Two 18650 cells lie one above the other in each end of a small drone's fuselage. Their axes are parallel and nominally 19.4 mm apart. The cans are 65 mm long and nominally 18.4 mm across, but may measure 18.6 mm. The shells hold them from above and below, between seats 37.8 mm apart; nothing yet fills the gap between them. I need a piece there that stops the cells rattling under motor vibration and wearing through their sleeves. Metal strips are welded to both ends of the cells, so stay at least 3 mm away from the ends. The piece must stay put on the lower cell while the upper one is laid on. The cells get warm during charging. Quantity: 60,000 a year.

The gap at the crest is 19.4 − 18.4 = 1.0 mm, and only 37.8 − 2 × 18.6 = 0.6 mm with the largest cells. A hard strip would either rattle or push the cells apart. I use self-adhesive foam 1.5 mm thick. It is squeezed by a third between nominal cells and by 60% between the largest, so it presses in both cases. Because the cells get warm, the foam must be a soft microcellular polyurethane with an acrylic adhesive. Common polyethylene foam would slowly stay flat under such a squeeze, and the cells would rattle again.

It is 56 mm long and centred, which leaves 4.5 mm to each end of the cans and keeps it off the welded strips. The width is 8 mm. Only the middle 4 to 6 mm is squeezed, because the round cans fall away on both sides, so its sideways position isn't critical. The corners have a 3 mm radius, so they don't lift when the backing is peeled off. A steel-rule die cuts the outline in one stroke.

The model, in build123d:

```python
"""Cell spacer."""

from math import radians, tan
from build123d import *

DRAFT = 1
PAD_CORNER = 3
CELL_SPACER = (56, 8, 1.5)


def lean(height, draft=DRAFT):
    return abs(height) * tan(radians(draft))


def block(width, length, start, end, draft=DRAFT, corner=0):
    """A rib, pad or pocket, width x length at z = start, that narrows toward z = end."""
    with BuildPart() as solid:
        for z, less in sorted([(start, 0), (end, lean(end - start, draft))]) if draft else [(start, 0)]:
            with BuildSketch(Plane.XY.offset(z)):
                if corner:
                    RectangleRounded(width - 2 * less, length - 2 * less, corner - less)
                else:
                    Rectangle(width - 2 * less, length - 2 * less)
        if draft:
            loft(ruled=True)
        else:
            extrude(amount=end - start)
    return solid.part


def soft_pad(width, length, thickness):
    return block(width, length, 0, thickness, 0, PAD_CORNER)


result = soft_pad(*CELL_SPACER)
```
